- Outer plate of a robot's track unit. It guards the track and holds the outer ends of suspension and tensioner.
- Datum: x forward from the suspension bolt, z up from the floor.
- M8 suspension bolt: x 0, z 33. M6 standoffs: (±43, 88.5), (±69, 70.5).
- Two upright springs at x ±35, 16 outside, wire 2.4, tops at z 46.5. Each pushes up with 209 N, 324 at full travel.
- Idler block: 24 long, with a tongue 15.5 high, centred at x 119, z 75. It slides 8 back, where the plate stops it, and 5 forward.
- Its spring's seat: two M3 screws at x 78.5, z 75 ±4.5; thrust to 190 N.
- Drive pulley: centre x -118, z 75.
- Optional guide rollers: 5 mm holes at (-87, 67.5), (-62, 93).
- Scraped along duct walls. 300 a year, both hands.

Every spring load runs along the plate, at most 8 mm from its middle plane, so 2 mm of 304 is stiff enough, and it stands scraping without a coating to lose. The plate is flat, laser cut, deburred and brushed on both faces, so turning it over gives the other hand.

The body is a round-ended band 57 high, from the drive pulley to the idler. A tapering tab reaches down to the suspension bolt and ends 17 above the floor. The band's lower edge lies at z 46.5 and is itself the springs' upper seat. A tongue 7.5 wide and 6 long enters each spring's 11.2 bore and keeps it in place without another part.

The idler's slot is 16 high, 0.5 more than the tongue. Its closed end at x 99 stops the block after 8 mm; the front is open. Ring slots round the drive axis and a row of ten chevrons are also cut through.

CAD program (build123d, mm):

```python
"""Side plate, drawn flat: x forward from the suspension bolt, y up from the floor (the datum's z), z through the thickness."""

from build123d import *

CLEAR = {3: 3.4, 4: 4.5, 5: 5.5, 6: 6.6, 8: 8.4, 10: 10.3}  # clearance holes
PLATE_T = 2  # plates and brackets
DRIVE_X, IDLER_X, AXLE_Z = -118, 119, 75
PLATE_R = 28.5
PLATE_NOSE_X = 124
STANDOFFS = [(-69, 70.5), (-43, 88.5), (43, 88.5), (69, 70.5)]
ROLLER_HOLES, ROLLER_HOLE_D = [(-87, 67.5), (-62, 93)], 5  # for the optional guide rollers
RINGS, RING_WEB = [(7.3, 10.3), (15.5, 18.5)], 4
CHEVRONS, CHEVRON_X, CHEVRON_Z, CHEVRON_STEP, CHEVRON_W, CHEVRON_TIP, CHEVRON_H = 10, -59, 67.5, 11, 4.3, 8.5, 9.5
TAB_TOP, TAB_FOOT, TAB_Z = 26, 17, 17
WINDOW_H, TENSION_BACK, TENSION_ON = 16, 8, 5  # forward, the idler takes up what the rising road wheels let go
BLOCK_L = 24
WINDOW_X = IDLER_X - BLOCK_L / 2 - TENSION_BACK
WINDOW_L = BLOCK_L + TENSION_BACK + TENSION_ON + 1
SEAT_X = 79
CAP_T = 5
CAP_X = SEAT_X + PLATE_T - CAP_T
CAP_SCREWS = (-4.5, 4.5)
SWING_Z = 33
SPRING_X = 35
TONGUE_W, TONGUE_L = 7.5, 6
SEAT_SCREWS = [(CAP_X + CAP_T / 2, AXLE_Z + z) for z in CAP_SCREWS]


def trapezoid(middle, foot, foot_z, top, top_z):
    return (middle - foot, foot_z), (middle + foot, foot_z), (middle + top, top_z), (middle - top, top_z)


low = AXLE_Z - PLATE_R
with BuildSketch() as rings:
    for inside, outside in RINGS[::-1]:
        Circle(outside)
        Circle(inside, mode=Mode.SUBTRACT)
    for turn in (45, -45):
        Rectangle(2 * PLATE_R, RING_WEB, rotation=turn, mode=Mode.SUBTRACT)
    fillet(rings.vertices(), 1)
with BuildPart() as plate:
    with BuildSketch() as outline:
        with Locations(((DRIVE_X + PLATE_NOSE_X) / 2, AXLE_Z)):
            SlotCenterToCenter(PLATE_NOSE_X - DRIVE_X, 2 * PLATE_R)
        Polygon(*trapezoid(0, TAB_FOOT, TAB_Z, TAB_TOP, low), align=None)
        with Locations([(end * SPRING_X, low - TONGUE_L / 2) for end in (1, -1)]):
            Rectangle(TONGUE_W, TONGUE_L)
        with Locations((WINDOW_X, AXLE_Z)):
            Rectangle(2 * WINDOW_L, WINDOW_H, align=(Align.MIN, Align.CENTER), mode=Mode.SUBTRACT)
        fillet(outline.vertices().filter_by(lambda v: v.Y < low - 1 or v.X > PLATE_NOSE_X + 1), 1.5)
        with Locations((DRIVE_X, AXLE_Z)):
            add(rings.sketch, mode=Mode.SUBTRACT)
        with Locations([(CHEVRON_X + k * CHEVRON_STEP, CHEVRON_Z) for k in range(CHEVRONS)]):
            Polygon((0, -CHEVRON_H), (CHEVRON_W, -CHEVRON_H), (CHEVRON_W + CHEVRON_TIP, 0), (CHEVRON_W, CHEVRON_H), (0, CHEVRON_H), (CHEVRON_TIP, 0),
                    align=None, mode=Mode.SUBTRACT)
        for spots, d in ((STANDOFFS, CLEAR[6]), (ROLLER_HOLES, ROLLER_HOLE_D), ([(0, SWING_Z)], CLEAR[8]), (SEAT_SCREWS, CLEAR[3])):
            with Locations(spots):
                Circle(d / 2, mode=Mode.SUBTRACT)
    extrude(amount=PLATE_T)

result = plate.part
```
